Please design the cover for a service window in the cast drum at the foot of a machining robot. Behind the window is the position sensor of the main axis, which fails if chips or coolant get in. Fitters open it only to set or change that sensor.

The window is 64 mm wide and 34 mm high, in the middle of a flat pad of 106 × 74 mm. Measured from the window's centre, the pad has six M6 threads at x = −43, 0 and 43 and y = ±27. They take button-head screws, with heads 10.5 mm across. A 1 mm rubber sheet gasket of the cover's own outline goes underneath and is to be squeezed to 0.8 mm.

There is no load beyond the screws. Forty arms are built a year.

What matters is even pressure on the gasket. A flat plate on a flat pad gives that, so the cover is laser-cut from S235 sheet and powder-coated against coolant. There is no tool to pay for.

It measures 104 × 72 mm, 1 mm inside the pad on every side, so a slightly misplaced cover does not overhang. That leaves a sealing band 19 to 20 mm wide round the window. Each hole is 9 mm from the edge, and the screw heads keep almost 4 mm of plate outside them.

The screws stand 43 mm apart along the long sides and 54 mm apart across. Over such short spans 3 mm of steel stays flat enough to press the rubber between them. The corners have a 4 mm radius.

CAD program (FreeCAD, mm):

```python
"""Drum cover."""

import FreeCAD as App
import Part
from FreeCAD import Vector

CLEARANCE = {3: 3.4, 4: 4.5, 5: 5.5, 6: 6.6, 8: 9, 10: 11, 12: 13.5, 16: 17.5, 20: 21, 24: 26}
DRUM_COVER = (104, 72)
DRUM_COVER_HOLES = [(x, y) for x in (-43, 0, 43) for y in (-27, 27)]
LID_T = 3

length, width = DRUM_COVER
thickness = LID_T
radius = 4
holes = DRUM_COVER_HOLES
d = 6

plate = Part.makeBox(length, width, thickness, Vector(-length / 2, -width / 2, 0))
corners = [
    e for e in plate.Edges
    if abs(e.Vertexes[0].Point.z - e.Vertexes[-1].Point.z) > thickness / 2
]
plate = plate.makeFillet(radius, corners)

drills = [Part.makeCylinder(CLEARANCE[d] / 2, thickness + 2, Vector(x, y, -1)) for x, y in holes]

result = plate.cut(drills)
Part.show(result)
```
